Keeps the outer rings of two ball bearings apart in a propeller motor's hub.

- Bearings: 6004 (20 x 42 x 12 mm), sealed, in one plain bore of 41.97 mm. Datum: the lower bearing's lower face; the upper one's lower face is at 68 mm.
- The hub holds the outer rings between a lip of 37 mm bore, under the lower bearing, and a circlip over the upper one.
- The outer rings' flat faces end at 40.8 mm diameter; their seals lie inside 35 mm.
- A rotating sleeve of 24.5 mm diameter passes through the middle.
- Propeller thrust, 590 N at peak, may pass from one outer ring to the other through this part.
- The hub is 6061 aluminium and reaches 90 °C. The rings should gain as little end float as possible as it warms.
- 96 a year.

Length is what matters: 68 less the 12 mm bearing leaves 56 mm, with both ends faced square.

The material follows the hub. Over a 70 K rise, 56 mm of aluminium grows 0.09 mm and steel only about half that. A steel sleeve would add some 0.04 mm of end float, so this one is 6061 too.

It is turned from tube, parted off and faced. The outside is 41.8 mm, which slides into the 41.97 bore. The 39 mm bore bears only on the outer rings and keeps well clear of the seals and the turning sleeve. Contact runs from 39 to 40.8 mm, about 113 mm², so 590 N gives 5 MPa. The outer edges have 0.3 mm chamfers, to enter the bore without scraping it.

The part in CadQuery (millimetres):

```python
"""Outer spacer. z = 0 is its lower end, 12 mm above the lower bearing's lower face."""

import cadquery as cq

HUB_LIP = 37
BEARING = (20, 42, 12)
UPPER_BEARING_Z = 68


def turned(profile):
    """A round piece about z from its section, as (diameter, z)."""
    return (
        cq.Workplane("XZ")
        .polyline([(d / 2, z) for d, z in profile])
        .close()
        .revolve(360, (0, 0, 0), (0, 1, 0))
    )


bore = HUB_LIP + 2
outside = BEARING[1] - 0.2

length = UPPER_BEARING_Z - BEARING[2]

result = turned([(bore, 0), (outside - 0.6, 0), (outside, 0.3), (outside, length - 0.3), (outside - 0.6, length), (bore, length)])
```
